Couch-side staff hold this control in one hand. Design the front half of its housing; a lid closes the back. Datum: top edge and centre line, with depths from the lid joint.

- Keypad: self-adhesive, 46 x 76 x 0.8 mm, centred 75 mm down, with a tail to the inside.
- Stop button: 16 mm body, 22 mm down, reaching 16 mm behind the front face.
- Enable buttons: one in each side, 10 mm body, 92 mm down.
- Cord: its moulded grommet has an 8 mm neck and enters the left side 36 mm down. It can't be threaded through a closed hole.
- Circuit board: 52 x 104 mm, centred 60 mm down, front face at 4.1 mm. The lid's 2.9 mm tapping screws pass through it on a 42 x 92 mm pattern and must clamp it.
- Lid: four 8 mm bosses on the same pattern carry the board 2.5 mm above the joint. A rim 1.5 mm high fits inside the walls with 0.3 mm play, and a tongue 7.4 mm wide and 7 mm high fills the cord's way in, up to the grommet's neck.
- Frequent wiping and knocks.
- 150 a year.

At 150 a year, printing in PA12 powder avoids a mould and allows openings on three sides. Paint seals the surface for wiping.

The board sets the outline: 60 x 120 mm outside with 2.5 mm walls leaves room round 52 x 104 mm. The stop button sets the depth. At 22 mm, its body ends 1.9 mm above the board.

Four 8 mm bosses run from the front wall down to the board, so the lid's screws clamp it without separate spacers. They have 2.3 mm pilot holes.

The keypad lies in a 0.8 mm recess, which protects its edge from being peeled up. For the cord, the 8 mm side hole opens into a notch at the lid joint, so the grommet slides in sideways. Front edges are rounded to 4 mm and corners to 8 mm for the hand.

CAD program (FreeCAD, mm):

```python
"""Hand control case. Its four bosses clamp the board on the lid's; the cord's strain relief slides into a notch.

x points out of the front face and starts at the back of the lid, 3 mm behind the lid joint; z points up from the top edge, and y to the right of the centre line, seen from the front.
"""

import FreeCAD as App
import Part
from FreeCAD import Vector

RIGHT = Vector(1, 0, 0)
LEFT = Vector(-1, 0, 0)
AHEAD = Vector(0, 1, 0)
BACK = Vector(0, -1, 0)
PCB_T = 1.6
HAND_L = 120
HAND_W, HAND_T, HAND_R, HAND_EDGE_R, HAND_WALL, HAND_LID = 60, 25, 8, 4, 2.5, 3
HAND_BOARD_X = 5.5
HAND_BOARD_Z = -HAND_L / 2
HAND_BOARD_BOLTS = [(a * 21, b * 46) for a in (-1, 1) for b in (-1, 1)]
HAND_BOLTS = [(y, HAND_BOARD_Z + z) for y, z in HAND_BOARD_BOLTS]
HAND_BOSS_D, HAND_PILOT, HAND_PILOT_L = 8, 2.3, 10
HOOK_PLAY = 0.3
KEYPAD_W, KEYPAD_L, KEYPAD_Z, KEYPAD_T = 46, 76, -75, 0.8
STOP_Z = -22
STOP_D = 16
ENABLE_Z = -92
ENABLE_D = 10
CORD_Z = -36
CORD_HOLE = 8


def holes(spots, normal, d, depth):
    """Holes sunk against the normal of a face."""
    return [Part.makeCylinder(d / 2, depth, Vector(*p), normal * -1) for p in spots]


def rounded_block(x0, x1, width, length, z, r):
    """A block centred on y = 0 and z, with its four edges along x rounded."""
    box = Part.makeBox(x1 - x0, width, length, Vector(x0, -width / 2, z - length / 2))
    return box.makeFillet(r, [e for e in box.Edges if e.BoundBox.XLength > (x1 - x0) / 2])


def hand_block(x0, x1, inset=0):
    return rounded_block(x0, x1, HAND_W - 2 * inset, HAND_L - 2 * inset, -HAND_L / 2, HAND_R - inset)


def keypad_block(x0, x1, play=0):
    return rounded_block(x0, x1, KEYPAD_W + 2 * play, KEYPAD_L + 2 * play, KEYPAD_Z, HAND_EDGE_R + play)


CORD_X = (HAND_LID + HAND_T) / 2
ENABLE_SEATS = [((CORD_X, normal.y * HAND_W / 2, ENABLE_Z), normal) for normal in (BACK, AHEAD)]


def hand_bosses(x0, x1):
    return [Part.makeCylinder(HAND_BOSS_D / 2, x1 - x0, Vector(x0, y, z), RIGHT) for y, z in HAND_BOLTS]


def cord_notch():
    """A notch open to the lid joint, with a round end for the cord."""
    y, r = -HAND_W / 2, CORD_HOLE / 2
    a = Vector(HAND_LID, y, CORD_Z - r)
    b = Vector(CORD_X, y, CORD_Z - r)
    c = Vector(CORD_X, y, CORD_Z + r)
    d = Vector(HAND_LID, y, CORD_Z + r)
    wire = Part.Wire([
        Part.LineSegment(a, b).toShape(),
        Part.Arc(b, Vector(CORD_X + r, y, CORD_Z), c).toShape(),
        Part.LineSegment(c, d).toShape(),
        Part.LineSegment(d, a).toShape(),
    ])
    return Part.Face(wire).extrude(AHEAD * HAND_WALL)


floor, board = HAND_T - HAND_WALL, HAND_BOARD_X + PCB_T
part = hand_block(HAND_LID, HAND_T)
part = part.makeFillet(HAND_EDGE_R, [e for e in part.Edges if e.CenterOfMass.x > HAND_T - 0.01])
part = part.cut(hand_block(HAND_LID, floor, HAND_WALL))
part = part.multiFuse(hand_bosses(board, floor)).removeSplitter()

cuts = holes([(board, y, z) for y, z in HAND_BOLTS], LEFT, HAND_PILOT, HAND_PILOT_L)
cuts.append(keypad_block(HAND_T - KEYPAD_T, HAND_T, HOOK_PLAY))
cuts += holes([(HAND_T, 0, KEYPAD_Z)], RIGHT, CORD_HOLE, HAND_WALL)  # for the keypad's tail
cuts += holes([(HAND_T, 0, STOP_Z)], RIGHT, STOP_D + HOOK_PLAY, HAND_WALL)
for spot, normal in ENABLE_SEATS:
    cuts += holes([spot], normal, ENABLE_D + HOOK_PLAY, HAND_WALL)
cuts.append(cord_notch())
for tool in cuts:
    part = part.cut(tool)

result = part.removeSplitter()
Part.show(result)
```
